- The nose of a sprung clamp screw that holds a microscope stage on its stand.
- Fits a plunger's steel peg, 1.6 mm across and 2.5 mm long, and must stay on it. The peg rises from a 2.3 mm shoulder.
- Has to pass through an M5 x 0.8 tapped hole.
- Catches under a ring dovetail whose flank leans 30 degrees from vertical; the plunger is horizontal. The finished flank must not be marked.
- Spring load is 3.3 to 7.4 N. After 1.5 mm of travel its back lands on the screw's end, a ring of 2.5 to 4 mm diameter, and tightening then puts about 300 N through it.
- 5 to 40 °C, wiped with ethanol; 800 a year.

Steel would scratch the flank each time the stage snaps on, so the nose is acetal, which slides well and withstands ethanol. It is a small turned piece: drilled, parted off and pointed.

The outside is 4 mm, because the core of an M5 x 0.8 thread is only about 4.1 mm. The point is a blunt cone, falling from 4 mm to a 1 mm flat over 0.87 mm. Its side then leans 30 degrees from vertical and lies along the flank in a line.

A 1.55 mm bore grips the 1.6 mm peg by interference. It is 2.8 mm deep, so the peg does not bottom and the back seats on the shoulder.

Clamped, 300 N on the 7.7 mm² ring gives 39 MPa. Acetal bears that but may creep. The cone is worse off: it meets the flank with 300 / cos 30° = 346 N along a line only 1.7 mm long. Acetal dents at about 160 MPa, its ball hardness, so the line spreads to a band some 1.2 mm wide, pressed about 0.08 mm into the cone. The first hard tightening therefore leaves a lasting flat on the nose, and the screw follows it with some 40 degrees more. So the tip is the piece to watch for wear.

The part in CadQuery (millimetres):

```python
"""Plunger tip."""

from math import radians, tan
import cadquery as cq

SEAT_ANGLE = 30
TIP_D, TIP_L, TIP_FLAT_D = 4, 4.8, 1  # its cone lies along the dovetail's flank
TIP_BORE = 1.55
TIP_BORE_L = 2.8


def section(*points):
    """Half the section of a turned piece, from (diameter, z) corners."""
    return cq.Workplane("XZ").polyline([(d / 2, z) for d, z in points]).close()


TIP_CONE_L = (TIP_D - TIP_FLAT_D) / 2 * tan(radians(SEAT_ANGLE))

result = section(
    (0, TIP_L),
    (TIP_FLAT_D, TIP_L),
    (TIP_D, TIP_L - TIP_CONE_L),
    (TIP_D, 0),
    (TIP_BORE, 0),
    (TIP_BORE, TIP_BORE_L),
    (0, TIP_BORE_L),
).revolve(360, (0, 0, 0), (0, 1, 0))
```
